Each propeller of a toy quadcopter turns inside a lit ring. The frame forms the ring's lower half; this part closes it, spreads the light and faces the blades. Datum: rotor axis at the seam, z up, x toward the body, in mm.

- Frame's outer wall ends at z 0, radius 40.8. Its inner rib spans radius 37.2 to 38.2, with its top at z -0.3 and a ledge's underside at z -3.1.
- LED strip outside the rib, to radius 38.9, z -1 to 2; backing tabs every 24° from 48°.
- Propeller radius 34.2.
- Roof-topped spokes at 0° (4.7 wide), 120° and 240° (3.7 wide) cross just below the seam.
- The body cuts into the ring from about -42° to 27°, outside radius 37.35.
- It must survive bumps and go on without tools or glue.
- 400,000 a year.

Light has to get out and the part has to snap on, so I choose unpigmented PP: translucent, and supple enough to spring over a ledge. It is injection moulded with a 0.8 mm wall.

The section is a hook. A rounded shoulder rises 4 mm from the seam, and an inner wall hangs 4 mm below it. That wall stands at radius 36.3, which leaves the propeller 2.1 mm and hides the rib and strip from the blades.

Three barbs, each 16° long, sit midway between the spokes and catch about 0.4 mm under the frame's ledge. A pad above each barb stops on the rib, so a push from above cannot drive the cover far down.

The inner wall is notched for the three spokes with 0.15 mm of clearance. Where the body enters the ring, the outer part is cut away and only the inner wall runs on. The cut narrows upward by 0.6° a side and the body by 1°, so the play is 0.05 mm at the seam and 0.08 mm near the top.

CAD program (CadQuery, mm):

```python
"""Ring cover A. The rotor axis is z; the seam, z 0 in the brief, lies at z 32 here."""

from math import acos, atan2, cos, degrees, hypot, radians, sin, tan
import cadquery as cq

DRAFT = 1.0
DEEP_DRAFT = 0.6
PLAY = 0.1
CATCH_GAP = 0.15  # under catches and stops
ROTOR_XY = 44.2
SPOKE_ANGLE = 42
RING_IN, RING_OUT = 36.3, 40.8
RING_TOP, RING_SEAM, BASE_Z = 36.0, 32.0, 28.2
RING_CROWN, RING_SHOULDER = 37.4, 4.8
COVER_WALL = 0.8
BARB_R, BARB_Z, BARB_ARC, BARB_ANGLES, PAD_Z = 37.65, 28.9, 16, (60, 180, 300), 31.8  # catches of the ring cover
SPOKE_HALF, SPOKE_RIDGE = 1.85, 0.7
SPOKE_TOP, SPOKE_RISE = 31.6, 7  # height at the ring, slope
ROOT_HALF, ROOT_RIDGE = 2.35, 1.3  # the inner spoke widens toward the body
HOLLOW_R = 37.35
BODY_SIDE = 31.0
BODY_TIP = 45.5
NOSE_R = 5.5


def polar(r, angle, centre=(0, 0)):
    return centre[0] + r * cos(radians(angle)), centre[1] + r * sin(radians(angle))


def lobe_radius(hollow, side):
    """Radius of the side lobe that touches both hollow sides."""
    back = ROTOR_XY - side
    return (back**2 + ROTOR_XY**2 - hollow**2) / (2 * (hollow - back))


def outline(inset=0.0):
    """Plan of the body. inset moves it inward all round."""
    hollow, side, tip, nose = HOLLOW_R + inset, BODY_SIDE - inset, BODY_TIP - inset, NOSE_R - inset
    ring, lobe = (ROTOR_XY, ROTOR_XY), lobe_radius(hollow, side)
    to_lobe = 180 + degrees(atan2(ROTOR_XY, ROTOR_XY - side + lobe))
    behind = ROTOR_XY - tip + nose
    to_nose = 180 + degrees(atan2(behind, ROTOR_XY) + acos((hollow + nose) / hypot(ROTOR_XY, behind)))
    ax, ay = polar(hollow, to_lobe, ring)
    mx, my = polar(hollow, (to_lobe + to_nose) / 2, ring)
    bx, by = polar(hollow, to_nose, ring)
    cx, cy = polar(-nose, to_nose, (0, tip - nose))
    return (
        cq.Workplane("XY")
        .moveTo(ax, -ay)
        .threePointArc((side, 0), (ax, ay))
        .threePointArc((mx, my), (bx, by))
        .lineTo(cx, cy)
        .threePointArc((0, tip), (-cx, cy))
        .lineTo(-bx, by)
        .threePointArc((-mx, my), (-ax, ay))
        .threePointArc((-side, 0), (-ax, -ay))
        .threePointArc((-mx, -my), (-bx, -by))
        .lineTo(-cx, -cy)
        .threePointArc((0, -tip), (cx, -cy))
        .lineTo(bx, -by)
        .threePointArc((mx, -my), (ax, -ay))
        .close()
    )


def spoke_top(r):
    return SPOKE_TOP - (RING_IN - r) * tan(radians(SPOKE_RISE))


def spoke_bar(start, end, half, ridge=SPOKE_RIDGE, under=0.0):
    """A bar with a roof-shaped top along x, from one radius to another; under sinks its faces inward."""
    top, half, ridge, deep = spoke_top(start) - under, half - under, ridge - 0.4 * under, 10
    foot = half + deep * tan(radians(DRAFT)) - 0.04
    eaves = top - (half - ridge)
    side = [(foot, eaves - deep), (half - 0.04, eaves), (ridge, top)]
    section = (
        cq.Workplane("YZ", origin=(start, 0, 0))
        .polyline([(-y, z) for y, z in side[::-1]] + side)
        .threePointArc((0, top + 0.25 * min(ridge, SPOKE_RIDGE)), (-ridge, top))
        .close()
    )
    run = cq.Vector(end - start, 0, spoke_top(end) - spoke_top(start))
    return cq.Workplane(obj=cq.Solid.extrudeLinear(cq.Face.makeFromWires(section.val()), run))


def make_ring_cover_a():
    """Translucent cover of the rear left and front right rings."""
    back, foot = RING_IN + COVER_WALL, 2 * RING_SEAM - RING_TOP
    cover = (
        cq.Workplane("XZ")
        .moveTo(RING_OUT, RING_SEAM)
        .lineTo(RING_OUT - COVER_WALL, RING_SEAM)
        .radiusArc((back + 0.07, RING_TOP - COVER_WALL), COVER_WALL - RING_SHOULDER)
        .lineTo(back, foot)
        .lineTo(RING_IN, foot)
        .lineTo(RING_IN + 0.08, RING_TOP - 0.4)
        .radiusArc((RING_IN + 0.48, RING_TOP), 0.42)
        .lineTo(RING_CROWN, RING_TOP)
        .radiusArc((RING_OUT, RING_SEAM), RING_SHOULDER)
        .close()
        .revolve(360, (0, 0, 0), (0, 1, 0))
    )
    # three barbs snap under the frame's ledge, each with a pad above it that stops on the rib
    barb = (
        cq.Workplane("XZ")
        .polyline([(back - 0.3, foot), (back + 0.05, foot), (BARB_R, BARB_Z - CATCH_GAP - 0.1), (BARB_R, BARB_Z - CATCH_GAP), (back - 0.3, BARB_Z - CATCH_GAP)])
        .close()
        .revolve(BARB_ARC, (0, 0, 0), (0, 1, 0))
    )
    pad = (
        cq.Workplane("XZ")
        .polyline([(back - 0.3, PAD_Z), (BARB_R, PAD_Z), (BARB_R + 0.04, RING_TOP - 0.5), (back - 0.3, RING_TOP - 0.5)])
        .close()
        .revolve(BARB_ARC, (0, 0, 0), (0, 1, 0))
    )
    for angle in BARB_ANGLES:
        for catch in (barb, pad):
            cover = cover.union(catch.rotate((0, 0, 0), (0, 0, 1), angle - BARB_ARC / 2))
    # it gives way to the body and to the three spokes
    body = (
        outline(-PLAY)
        .extrude(RING_TOP + 1 - (BASE_Z - 1), taper=DEEP_DRAFT)
        .translate((-ROTOR_XY, -ROTOR_XY, BASE_Z - 1))
        .rotate((0, 0, 0), (0, 0, 1), 180 - SPOKE_ANGLE)
    )
    cover = cover.cut(body)
    for notch in spoke_notches():
        cover = cover.cut(notch)
    return cover


def spoke_notches():
    start, end = RING_IN - 0.3, BARB_R + 0.5
    inner = spoke_bar(start, end, ROOT_HALF - 0.05, ROOT_RIDGE, under=-0.15)
    outer = spoke_bar(start, end, SPOKE_HALF, under=-0.15)
    return [inner, outer.rotate((0, 0, 0), (0, 0, 1), 120), outer.rotate((0, 0, 0), (0, 0, 1), 240)]


result = make_ring_cover_a()
```
